- Job: the lift-off rear top cover of a floor-cleaning robot. It hides the dust bin and holds it down.
- Datum: robot's centre line; y rearward, z up from the roof it lies on.
- Front neighbour: a panel 2.5 mm high that ends at y = -53.4.
- Body edge to follow: x = ±160.4 up to y = 8, ±162.9 at y = 24, straight back in to ±160.4 at y = 106, then rear arcs to y = 170.4.
- Roof magnets, 6 mm across, with their tops at z = -3. They lie in a 9.4 bore at (33, -32), a 9.4 wide slot at (-146, -8) that points at that bore, and 10.8 bores at (146, -8) and (-114, 27).
- The bin's top is at z = -6.5; only its grip, 50 mm long in x and 1.6 mm thick, rises to z = -1 at (-40, 2). Foam seals push the bin up at (1.5, -30) and (-88, 27).
- A sprue mark on the roof at (0, 62) may stand 0.5 mm proud.
- One finger lifts the rear edge, with about 10 N. It reaches under the edge through a recess in the roof at x = 0, 30 mm wide, 12 mm deep and open to the rear from y = 163.4.
- 200,000 a year.

The lid has to sit flush, find its place by itself and come off with one finger. I mould it in PC, which is tough enough for a large plate only 2.5 mm thick, level with the front panel. The seam to that panel is 0.6 mm. The outer top edges are rounded by 1.8 mm; the edge at the seam stays square.

Four pegs, 9 mm across and 3 mm long, hold the lid's magnets and also locate it. One fits its bore with 0.4 mm of play, the one in the slot stops rotation, and the two in wide bores have 1.8 mm to absorb moulding scatter. The magnets meet face to face. I estimate 9 N to lift the rear edge, still to be tested.

Two ribs, 1.4 mm thick and 6.5 mm deep, reach down to the bin near its two seals, so the bin cannot rise off its seat. A hollow of 9 mm across and 0.6 mm deep clears the sprue mark.

The part in OpenSCAD (millimetres):

```openscad
// Lid. Here z counts up from the floor; the roof, z = 0 in the brief, is at ROOF.

$fn = 96;
eps = 0.01;

WALL = 2;
DRAFT = 0.6;
LEAN = tan(DRAFT);
REAR = 171;
SIDE = 161;
HIP = 163.5;
TAIL_R = 330;
FLANK_R = 160;
FLANK_ANGLE = 12;
HIP_FROM = 8;
HIP_AT = 24;
SHOULDER = -54;
DECK = 36.5;
ROOF = 95.5;
TOP = 98;
BIN = [-102, 22, -46, 50];
BIN_TOP = 87;
MAGNETS = [[-146, -8], [146, -8], [-114, 27], [33, -32]];  // the last two hold the bin down; the lid lifts with 9 N at its rear
LID_PEG = 9;
SHELL_GATE = [0, 62];
LID_SEAM = 0.6;
EDGE_R = 1.8;

SHELL_LEAN = (ROOF - DECK) * LEAN;
FRONT = SHOULDER + SHELL_LEAN + LID_SEAM;

// The rounded top edge, as steps of [inset, drop below TOP]
edge_steps = [for (a = [0 : 5 : 90]) EDGE_R * [1 - cos(a), 1 - sin(a)]];

function polar(r, angle, centre = [0, 0]) = centre + r * [cos(angle), sin(angle)];

function arc(r, from, to, centre, n) =
    [for (i = [0 : n]) polar(r, from + (to - from) * i / n, centre)];

// The rear arcs, from where they meet the flank at x.
function tail_nodes(inset, x) =
    let (
        tail_centre = [0, REAR - TAIL_R],
        centre = polar(TAIL_R - FLANK_R, 90 - FLANK_ANGLE, tail_centre),
        r = FLANK_R - inset,
        first = acos((x - centre[0]) / r)
    )
    concat(
        arc(r, first, 90 - FLANK_ANGLE, centre, 60),
        [for (i = [1 : 24]) polar(TAIL_R - inset, 90 - FLANK_ANGLE * (1 - i / 24), tail_centre)]
    );

// Plan of the hips and the tail; the hip lines run on forward into the front.
module rear_plan() {
    hull()
        for (m = [0, 1])
            mirror([m, 0])
                polygon(concat(
                    [
                        [2 * SIDE - HIP - SHELL_LEAN, 2 * HIP_FROM - HIP_AT],
                        [HIP - SHELL_LEAN, HIP_AT]
                    ],
                    tail_nodes(SHELL_LEAN, SIDE - SHELL_LEAN)
                ));
}

module rear_panel() {
    hull() {
        translate([0, 0, ROOF])
            linear_extrude(eps)
                rear_plan();
        for (s = edge_steps)
            translate([0, 0, TOP - s[1]])
                mirror([0, 0, 1])
                    linear_extrude(eps / 10)
                        offset(delta = -s[0])
                            rear_plan();
    }
}

// The front panel has rounded sides and a square front edge.
module front_panel() {
    x = SIDE - SHELL_LEAN;
    n = len(edge_steps);
    translate([0, HIP_AT, 0])
        rotate([90, 0, 0])
            linear_extrude(HIP_AT - FRONT)
                polygon(concat(
                    [[-x, ROOF], [x, ROOF]],
                    [for (s = edge_steps) [x - s[0], TOP - s[1]]],
                    [for (i = [n - 1 : -1 : 0]) [edge_steps[i][0] - x, TOP - edge_steps[i][1]]]
                ));
}

// A rib under the roof that narrows toward its lower end at z.
module rib(x, y, w, h, z) {
    inset = (ROOF - z) * LEAN;
    hull() {
        translate([x - w / 2, y - h / 2, ROOF])
            cube([w, h, eps]);
        translate([x - w / 2 + inset, y - h / 2 + inset, z])
            cube([w - 2 * inset, h - 2 * inset, eps / 10]);
    }
}

module lid() {
    difference() {
        union() {
            front_panel();
            rear_panel();
            for (p = MAGNETS)
                translate([p[0], p[1], ROOF - 3])
                    cylinder(d = LID_PEG, h = 3 + eps);
        }
        for (p = MAGNETS)
            translate([p[0], p[1], ROOF - 3 - eps])
                cylinder(d = 6.05, h = 3 + eps);
        // clears the stub of the shell's sprue
        translate([SHELL_GATE[0], SHELL_GATE[1], ROOF - eps])
            cylinder(r1 = 4.5 + eps, r2 = 4.5 - 0.6, h = 0.6 + eps);
    }
    // press the bin on its seals
    rib(BIN[0] + 7, 24, 1.4, 36, BIN_TOP + WALL);
    rib(BIN[1] - 10, -24, 1.4, 36, BIN_TOP + WALL);
}

lid();
```
